In a flameproof servo motor this part stands between the motor body and a rear housing, and carries the shaft's rear bearing. Datum: its seat on the body, z = 0, plus toward the shaft end.

- Body: bore 125, 19 deep; outline 138 square with cut corners.
- Rear housing: bore 98, 19 deep, with a flat base of the body's outline.
- Bearing: 52 outside, z = 12 to -3, free to slide; behind it a wave spring 2.4 high when fitted and a 0.5 shim. Peak load 480 N.
- The shaft runs on through this part into the rear housing, 25 across to z = -7 and 20 beyond. Its circlip behind the bearing is 32.7 across and reaches z = -4.2.
- Four M8 ties pass through at (±38, -62) and (±62, -38).
- Four M6 ties end here at the same places with +y; their heads must lie below the rear housing's base.
- Four M6 screws come from the rear housing, on an 80.6 circle at 45°.
- Winding leads pass at y = 38 in a sleeve 9.9 across.
- Both outer joints: 12.5 of metal past an O-ring, with 0.08 to 0.16 of play across, at 15 bar.
- Yearly need: 1,200.

Two spigots and a bearing seat have to share one axis, with bosses and pockets between them. I cast it in A356-T6 in a steel die and turn the fits.

The plate between the two seats is 10 mm thick. The M6 heads are 6 high, so I sink them 6.2, and 3.8 mm of metal stays under each head, clamped straight onto the body.

Each spigot is 18 long with its O-ring groove near the shoulder, which leaves 12.6 mm of plain metal as the flame path. The bearing's bore is 19.9 deep. That holds the bearing, the spring and the shim with a 2 mm lead in front, so the outer ring can slide as the motor warms.

Four 12 mm bosses inside the rear spigot take the M6 screws in blind threads. A 10 mm hole at y = 38 takes the sleeve. Elsewhere the casting is hollowed out with 2 degrees of draft.

The model, in CadQuery:

```python
"""Rear shield."""

import math
import cadquery as cq

FRAME, FRAME_FACE, CHANNEL_R, FRAME_EDGE_R = 138, 90, 9, 1
FRONT_SHIELD_T = 24
HOUSING_L = 226
REAR_SHIELD_T = 10
HOUSING_Z = -FRONT_SHIELD_T
REAR_SHIELD_Z = HOUSING_Z - HOUSING_L
TIE_NEAR, TIE_FAR, TIE_HOLE = 38, 62, 9
LOWER_TIES = [(side * x, -y) for x, y in ((TIE_NEAR, TIE_FAR), (TIE_FAR, TIE_NEAR)) for side in (-1, 1)]
UPPER_TIES = [(x, -y) for x, y in LOWER_TIES]  # their heads are sunk under the rear housing
TIE_HEAD_BORE = 10.6
TIE_HEAD_DEPTH = 6.2
CORE_DRAFT = 2
STOCK = 1.5
CAST_R = 3
BLEND = 1.5
FLAME_PLAY, SPIGOT_L, SPIGOT_CHAMFER, LEAD_IN = 0.08, 18, 0.6, 0.8
FRAME_SEAT_D = 125
BARREL_SEAT_D = 98
GROOVE_DEPTH = 1.5
GROOVE_W = 2.8
GROOVE_AT = 2
REAR_BEARING, REAR_BEARING_Z = (25, 52, 15), -238
WAVE_SPRING_H, SHIM = 2.4, (42, 51.8, 0.5)  # the spring is 4.8 high when free, and bears on a steel shim
INNER_SCREW_CIRCLE = 80.6
INNER_BOSS_D = 12
LEAD_HOLE_D = 10
LEAD_HOLE_Y = 38
PITCH = {3: 0.5, 4: 0.7, 5: 0.8, 6: 1, 8: 1.25}
CLEARANCE = {3: 3.4, 4: 4.5, 5: 5.5, 6: 6.6, 8: 9}
TAP_DRILL = {3: 2.5, 4: 3.3, 5: 4.2, 6: 5, 8: 6.8}
THREAD_DEPTH = {3: 8, 4: 8, 5: 12, 6: 16, 8: 19}


def lean(height, angle=CORE_DRAFT):
    return height * math.tan(math.radians(angle))


def polar(radius, angle):
    return radius * math.cos(math.radians(angle)), radius * math.sin(math.radians(angle))


def bolt_circle(diameter, count, start=0):
    return [polar(diameter / 2, start + 360 * k / count) for k in range(count)]


def outline(points):
    """A closed polygon; a point's third number is its corner radius."""
    corners = [p[:2] for p in points]
    sketch = cq.Sketch().polygon([*corners, corners[0]])
    for x, y, radius in (p for p in points if len(p) == 3):
        sketch = sketch.vertices(cq.selectors.NearestToPointSelector((x, y, 0))).fillet(radius).reset()
    return sketch


def turned(points):
    """An (r, z) outline revolved about the z axis."""
    return cq.Workplane("XZ").placeSketch(outline(points)).revolve(360, (0, 0, 0), (0, 1, 0))


def inside(profile):
    """All between a profile and the axis."""
    return turned([(0, profile[0][1]), *profile, (0, profile[-1][1])])


def outside(profile, far=120):
    """All between a profile and the air round the piece."""
    return turned([(far, profile[0][1]), *profile, (far, profile[-1][1])])


def tapped_hole(size):
    """A blind thread down from z = 0, with the tap drill's run-on and point."""
    depth, core = THREAD_DEPTH[size], TAP_DRILL[size] / 2
    floor = depth + 2 * PITCH[size]
    return turned([(0, 0), (size / 2, 0), (size / 2, -depth), (core, -depth), (core, -floor), (0, -floor - lean(core, 20))])


def under(body, z, points):
    """Places on a face that looks toward -z."""
    face = cq.Workplane(cq.Plane(origin=(0, 0, z), xDir=(1, 0, 0), normal=(0, 0, -1)))
    return body.copyWorkplane(face).pushPoints([(x, -y) for x, y in points])


def spigot(seat_d, z, way, length=SPIGOT_L):
    """A spigot's profile from its shoulder at z to its end, without the groove."""
    r = (seat_d - FLAME_PLAY) / 2
    return [(r, z), (r, z + way * (length - SPIGOT_CHAMFER)), (r - SPIGOT_CHAMFER, z + way * length)]


def o_ring_groove(seat_d, z, way):
    root = seat_d / 2 - GROOVE_DEPTH
    return [(root, z + way * GROOVE_AT), (root, z + way * (GROOVE_AT + GROOVE_W))]


def groove_ring(seat_d, z, way):
    return outside(o_ring_groove(seat_d, z, way), seat_d / 2)


def bore(diameter, z, way, depth):
    """A seat's profile from its mouth at z, with a lead-in."""
    r = diameter / 2
    return [(r + LEAD_IN, z), (r, z + way * LEAD_IN), (r, z + way * depth)]


def cast_ring(radius, z, end):
    """The stock for a spigot that stands on the face at z, with draft and a blended foot."""
    foot, sunk = radius + lean(abs(end - z)), z - math.copysign(1, end - z)
    return inside([(foot + 2, sunk), (foot + 2, z), (foot, z, BLEND), (radius, end)])


def frame_points():
    """The square with four corner channels."""
    far, near = FRAME / 2, FRAME_FACE / 2
    corner = [(far, near, FRAME_EDGE_R), (near, near, CHANNEL_R), (near, far, FRAME_EDGE_R)]
    return [(c * x - s * y, s * x + c * y, r) for c, s in ((1, 0), (0, 1), (-1, 0), (0, -1)) for x, y, r in corner]


REAR_SHIELD_END = -REAR_SHIELD_T - SPIGOT_L
REAR_HUB_Z = REAR_BEARING_Z - REAR_SHIELD_Z + 2
SPRING_SEAT_Z = REAR_BEARING_Z - REAR_BEARING[2] - WAVE_SPRING_H - SHIM[2] - REAR_SHIELD_Z
REAR_BEARING_BORE = bore(REAR_BEARING[1], REAR_HUB_Z, -1, REAR_HUB_Z - SPRING_SEAT_Z)
SHAFT_HOLE_D = 30
INNER_SCREWS = bolt_circle(INNER_SCREW_CIRCLE, 4, 45)


def rear_shield_casting():
    top, end, web, back = SPIGOT_L + STOCK, REAR_SHIELD_END - STOCK, -3, -REAR_SHIELD_T - STOCK
    ring, rim, hub, seat = FRAME_SEAT_D / 2 + 1, FRAME_SEAT_D / 2 - 5.5, REAR_BEARING[1] / 2 + 5, REAR_BEARING[1] / 2 - 1
    collar, lip, floor = BARREL_SEAT_D / 2 + 1, BARREL_SEAT_D / 2 - 5, SPRING_SEAT_Z + STOCK
    hollow = inside([(rim, top), (rim - lean(top - web), web, CAST_R), (hub + lean(REAR_HUB_Z - web), web, 1), (hub, REAR_HUB_Z, 1),
                     (seat, REAR_HUB_Z), (seat - lean(REAR_HUB_Z - floor), floor, 1), (SHAFT_HOLE_D / 2 + lean(floor - back), floor),
                     (SHAFT_HOLE_D / 2, back), (lip - lean(back - end), back, 1), (lip, end)])
    # bosses for the rear housing's inner screws
    bosses = (
        cq.Workplane("XY", origin=(0, 0, end))
        .pushPoints(INNER_SCREWS)
        .circle(INNER_BOSS_D / 2)
        .extrude(back - end + 1, taper=-CORE_DRAFT)
    )
    return (
        cq.Workplane("XY", origin=(0, 0, back))
        .placeSketch(outline(frame_points()))
        .extrude(REAR_SHIELD_T + 2 * STOCK, taper=1)
        .union(cast_ring(ring, STOCK, top))
        .union(cast_ring(collar, back, end))
        .cut(hollow)
        .union(bosses)
    )


shield = (
    rear_shield_casting()
    .cut(outside([*spigot(FRAME_SEAT_D, 0, 1), (0, SPIGOT_L), (0, SPIGOT_L + 10)]))
    .cut(outside([*spigot(BARREL_SEAT_D, -REAR_SHIELD_T, -1), (0, REAR_SHIELD_END), (0, REAR_SHIELD_END - 10)]))
    .cut(groove_ring(FRAME_SEAT_D, 0, 1))
    .cut(groove_ring(BARREL_SEAT_D, -REAR_SHIELD_T, -1))
    .cut(inside(REAR_BEARING_BORE))
)
top_plane = cq.Workplane("XY", origin=(0, 0, SPIGOT_L))
shield = shield.copyWorkplane(top_plane).pushPoints(LOWER_TIES).hole(TIE_HOLE)
shield = under(shield, -REAR_SHIELD_T, UPPER_TIES).cboreHole(CLEARANCE[6], TIE_HEAD_BORE, TIE_HEAD_DEPTH, REAR_SHIELD_T + 1)
inner_thread = tapped_hole(6).val()
shield = under(shield, REAR_SHIELD_END, INNER_SCREWS).cutEach(lambda loc: inner_thread.moved(loc), True)
shield = shield.copyWorkplane(top_plane).pushPoints([(0, LEAD_HOLE_Y)]).hole(LEAD_HOLE_D)

result = shield
```
